Six M3 screws hang a live electrode under an earthed aluminium shield in a plasma chamber; each needs an insulator where it passes through. From below, a screw meets a 2.5 mm ceramic spacer with a 7 mm bore, then 5 mm of shield with a 7 mm hole, then a well 12.5 mm wide, in which a spring washer of 7 mm and a nut clamp the stack. The insulator must keep solid material all round the screw through the shield and carry the clamping force from washer to well floor. The screw stands at up to 650 V peak at 13.56 MHz, and heat shifts it sideways by up to 0.2 mm. The surroundings are vacuum and oxygen plasma near 100 °C. At six a machine, 1,200 are used yearly.

Oxygen plasma and steady clamping near 100 °C speak against plastics, so this is alumina. A plain flanged bush can be pressed and fired to shape, without grinding.

The shank is 6 mm across and 7 long. It passes the 5 mm of shield and reaches 2 mm into the spacer, so no straight gap is left between screw and shield. It stops 0.5 mm short of the electrode, which keeps the clamping force on the spacer. The 3.4 mm bore leaves a 1.3 mm wall round the screw.

In the 7 mm hole the shank has 0.5 mm of play on every side, more than the 0.2 mm that heat asks. The head, 11 mm across, can shift by 0.75 mm in its well. The washer presses no farther out than the edge of the hole, so the head works in shear; 2 mm of thickness gives it π × 7 × 2 = 44 mm².

The part in CadQuery (millimetres):

```python
"""Electrode sleeve. Reaches through the shield into the spacer, so that ceramic lies all round the live screw."""

import cadquery as cq

CLEAR = {3: 3.4, 4: 4.5, 5: 5.5, 6: 6.6, 8: 8.5}  # clearance holes
SLEEVE_D = 6
SLEEVE_L = 7
SLEEVE_HEAD = (11, 2)

clear = CLEAR[3]
d = SLEEVE_D
long = SLEEVE_L
flange = SLEEVE_HEAD

result = (
    cq.Workplane("XY")
    .circle(flange[0] / 2)
    .extrude(flange[1])
    .union(cq.Workplane("XY").circle(d / 2).extrude(-long))
    .cut(
        cq.Workplane("XY", origin=(0, 0, -long))
        .circle(clear / 2)
        .extrude(long + flange[1])
    )
)
```
